A 25 mm vertical pin tows a trolley, and this part holds the two bushes it slides in. The datum is the top face of a 6 mm steel plate, on the pin's axis. The plate has a 40.4 mm hole there, and four M5 threads on a 54 mm circle, at 45 degrees to the direction of travel.

The bushes are bought: sintered bronze, 25 x 32 x 25 mm long, with a 39 x 3.5 mm flange, pressed in.

The trolley pulls sideways with 300 N, 44 mm above the plate. A rare knock can reach 4.5 kN at the same height; one bush bears 8.8 kN. A moving block comes up to 79 mm below the plate, and a cover's parts begin 16 mm above it. We build 40 a year, for dusty indoor floors.

The side load sits above the bushes, so what matters is how far apart they are. I use nearly all the height: a sleeve reaching 72 mm below the plate and an 8 mm flange above it, with a bush pressed into each end. Their middles are then 62 mm apart, and the load acts 45 mm above the upper one. It takes 300 x 107 / 62 = 520 N in service and 7.8 kN in the knock, under its 8.8 kN.

The sleeve is 40 mm outside and 32 mm inside, so it drops through the plate and keeps a 4 mm wall round the bushes. The 66 mm flange carries four 5.5 mm holes.

I turn it from free-cutting steel and bore it right through in one holding. Two bores made from opposite ends could be out of line and pinch the pin. Both mouths are chamfered for pressing, and the part is blackened.

The model, in CadQuery:

```python
"""Pin guide. Holds a bush at each end; the flange seats on z = 0."""

import math
import cadquery as cq

PIN_GUIDE = dict(d=40, l=72, flange=66, t=8, pcd=54)
PIN_BUSH = dict(d=32, press=0.05, l=25, flange=39, t=3.5)  # r6 in H7


def ring(d, count=4, start=45):
    """Points on a bolt circle."""
    return [(d / 2 * math.cos(a := math.radians(start + k * 360 / count)), d / 2 * math.sin(a)) for k in range(count)]


def turned(*points):
    """Half section, as (radius, height), to revolve about z."""
    return cq.Workplane("XZ").polyline(points).close()


r, flange, bore, low, top = PIN_GUIDE["d"] / 2, PIN_GUIDE["flange"] / 2, PIN_BUSH["d"] / 2, -PIN_GUIDE["l"], PIN_GUIDE["t"]
guide = (
    turned((bore + 0.5, low), (r - 0.5, low), (r, low + 0.5), (r, 0), (flange, 0), (flange, top - 0.5), (flange - 0.5, top),
           (bore + 0.5, top), (bore, top - 0.5), (bore, low + 0.5))
    .revolve(360, (0, 0, 0), (0, 1, 0))
    .faces(">Z").workplane()
    .pushPoints(ring(PIN_GUIDE["pcd"]))
    .hole(2 * 2.75)
)

result = guide
```
